This piece holds 96 pipette tips upright in a box, and lifts out for cleaning. z 0 is the top of the box's rim, at its centre.
- Tips: 8 x 12 at 9 mm pitch, in 5.8 mm holes. Each has a 5.4 mm neck, stands on fins 6.9 mm across and reaches 34 mm below its seat.
- Load: a row of twelve pressed down with 300 N; sag up to 0.3 mm.
- Box: opening 111 x 78 mm at z 0, corners 2 mm, narrowing 2° a side; floor at z -40.5. The rim is 118 x 85 mm outside and 1.5 mm thick, over walls 114 x 81 mm outside, with a notch 20.6 mm wide and 1.5 mm deep through each end. On the long walls, beads 20 mm long at x ±27 stand 0.3 mm inward at z -9.8, with 1.2 mm ramps.
- Lid: its wall lands at z 0, 115.6 x 82.6 mm inside, and must keep the tray down.
- Removal: gloved fingers, under 10 N.
- Yellow; 121 °C steam, ethanol, bleach.
- Yearly need: 500,000.

Sag settles the shape. Over a 78 mm opening a plain deck is hopeless, so a 1.5 mm deck gets eleven cross ribs, nine of them 19 mm deep in mid-span. With its strip of deck each of the nine has about 1,070 mm⁴, and 300 N bends them 27 x 78³ / (48 x 1,300 x 1,070) = 0.19 mm. Ribs so short and deep also give in shear, by 27 x 78 / (4 x 460 x 16.5) = 0.07 mm. That makes 0.26 mm, to be tested. At 17 mm deep it would be 0.26 + 0.08 = 0.34 mm, which is 0.04 mm too much. The ribs are 0.7 mm thick at the edge, with 0.5° of draft. Three more run lengthwise, and tie the outermost two cross ribs, which are only 16 mm deep, to the skirt's ends 9 mm away.

I mould it in yellow polypropylene, which stands the steam and the wiping. The holes flare to 6.1 mm over the top 0.5 mm; that guides a tip in and still leaves its fins a flat seat 0.4 mm wide.

The deck, 114 x 81 mm, rests on the rim. A 13 mm skirt fits the opening with 0.3 mm of play, and its four beads snap under the box's. Steel behind the skirt stops it flexing in the mould, so a side core on each long side frees them.

A 20 mm ear at each end lies in the notch, gives a finger 1.7 mm to lift by, and is trapped by the lid.

The model, in FreeCAD:

```python
"""Tray. The deck's underside is at z = 0."""

import math
import FreeCAD as App
import Part
from FreeCAD import Vector

wall, base_wall, play, rib_draft, lead_in = 1.2, 1.5, 0.3, 0.5, 0.5
pitch, columns, rows = 9, 12, 8  # pitch 9, for multichannel pipettes
grid = [(pitch * (c - (columns - 1) / 2), pitch * (r - (rows - 1) / 2)) for r in range(rows) for c in range(columns)]
base_l = 114
base_w = 81
base_r = 3.5
base_draft = 2
flange_l = 118
deck_l, deck_w, deck_r, deck_t = 114, 81, 1.5, 1.5
skirt_h, skirt_t = 13, 1.2
rib_h, rib_t, rib_root_r, cell_r = 19, 0.7, 0.4, 0.8  # rib_t at the free edge
rib_rise = 70  # degrees off upright, at which the ribs' edges run up to the skirt
hole_d, hole_mouth_d = 5.8, 6.1  # tip hole 200
ear_span, ear_w = flange_l - 2 * play, 20  # under the lid's rim
snap_x, snap_l, snap_depth, snap_h, snap_ramp = 27, 20, 11, 0.3, 1.2  # its beads snap under those of the base


def slope(angle):
    return math.tan(math.radians(angle))


def rounded_rectangle(length, width, radius, z):
    """A level wire, centred on the z axis."""
    x, y = length / 2, width / 2
    a, b = x - radius, y - radius
    m = radius * math.sqrt(0.5)

    def line(x0, y0, x1, y1):
        return Part.makeLine(Vector(x0, y0, z), Vector(x1, y1, z))

    def arc(x0, y0, xm, ym, x1, y1):
        return Part.Arc(Vector(x0, y0, z), Vector(xm, ym, z), Vector(x1, y1, z)).toShape()

    return Part.Wire([
        line(-a, -y, a, -y), arc(a, -y, a + m, -b - m, x, -b),
        line(x, -b, x, b), arc(x, b, a + m, b + m, a, y),
        line(a, y, -a, y), arc(-a, y, -a - m, b + m, -x, b),
        line(-x, b, -x, -b), arc(-x, -b, -a - m, -b - m, -a, -y),
    ])


def drafted_block(length, width, radius, z, height, draft):
    """A rounded block that narrows from z on; it hangs down if its height is negative."""
    inset = abs(height) * slope(draft)
    near = rounded_rectangle(length, width, radius, z)
    far = rounded_rectangle(length - 2 * inset, width - 2 * inset, radius - inset, z + height)
    return Part.makeLoft([near, far], True, True)


def tub(mouth, length, width, radius, depth, draft, edge_r):
    """A drafted block with a rounded far edge."""
    block = drafted_block(length, width, radius, 0, depth, draft)
    far_edges = [e for e in block.Edges if e.CenterOfMass.z > depth - 0.01]
    return block.makeFillet(edge_r, far_edges).translated(mouth)


def snap_beads(width, top, depth, way):
    """Four low ridges on the long faces of a drafted body that is so wide at its top; way 1 stands outward, -1 inward"""
    def face(down):
        return width / 2 - down * slope(base_draft)

    profile = [(face(depth - snap_ramp), top - depth + snap_ramp), (face(depth) + way * snap_h, top - depth),
               (face(depth + snap_ramp), top - depth - snap_ramp), (face(depth) - way * snap_h, top - depth)]
    beads = []
    for x in (-snap_x, snap_x):
        for side in (-1, 1):
            points = [Vector(x - snap_l / 2, side * y, z) for y, z in profile]
            beads.append(Part.Face(Part.makePolygon(points + points[:1])).extrude(Vector(snap_l, 0, 0)))
    return beads


def rib_lines(holes, step, span):
    """Where the tray's skirt and ribs run, along a side with so many holes: a rib after each step of them."""
    skirt = span / 2 - skirt_h * slope(base_draft) - skirt_t + rib_t / 2
    return [-skirt, *[pitch * (n - holes / 2) for n in range(step, holes, step)], skirt]


def tip_hole():
    """Its lead-in is steep, to leave the tip's fins a flat seat"""
    seat = deck_t - lead_in
    bore = Part.makeCone(hole_d / 2 + deck_t * slope(rib_draft), hole_d / 2, seat)
    return bore.fuse(Part.makeCone(hole_d / 2, hole_mouth_d / 2, lead_in, Vector(0, 0, seat)))


skirt_l, skirt_w, skirt_r = base_l - 2 * (base_wall + play), base_w - 2 * (base_wall + play), base_r - base_wall - play
xs, ys = rib_lines(columns, 1, skirt_l), rib_lines(rows, 2, skirt_w)
skirt = drafted_block(skirt_l, skirt_w, skirt_r, 0, -skirt_h, base_draft)

# Cored from below into cells of two holes, which leaves a grid of ribs that are deepest in mid-span
ribs = drafted_block(2 * (xs[-1] - rib_t), 2 * (ys[-1] - rib_t), 2 * pitch, -skirt_h, skirt_h - rib_h, rib_rise)
cells = []
for x0, x1 in zip(xs, xs[1:]):
    for y0, y1 in zip(ys, ys[1:]):
        mouth = Vector((x0 + x1) / 2, (y0 + y1) / 2, -rib_h)
        cells.append(tub(mouth, x1 - x0 - rib_t, y1 - y0 - rib_t, cell_r, rib_h, rib_draft, rib_root_r))
beads = snap_beads(skirt_w, 0, snap_depth, 1)

# An ear at each end: a finger lifts the tray by it, and the shut lid holds it down
ears = Part.Face(rounded_rectangle(ear_span, ear_w, deck_r, -wall)).extrude(Vector(0, 0, wall))

deck = Part.Face(rounded_rectangle(deck_l, deck_w, deck_r, 0)).extrude(Vector(0, 0, deck_t))
hole = tip_hole()
holes = [hole.translated(Vector(x, y, 0)) for x, y in grid]

tray = skirt.multiFuse([ribs, *beads, ears, deck]).removeSplitter()
result = tray.cut(cells).cut(holes)
Part.show(result)
```
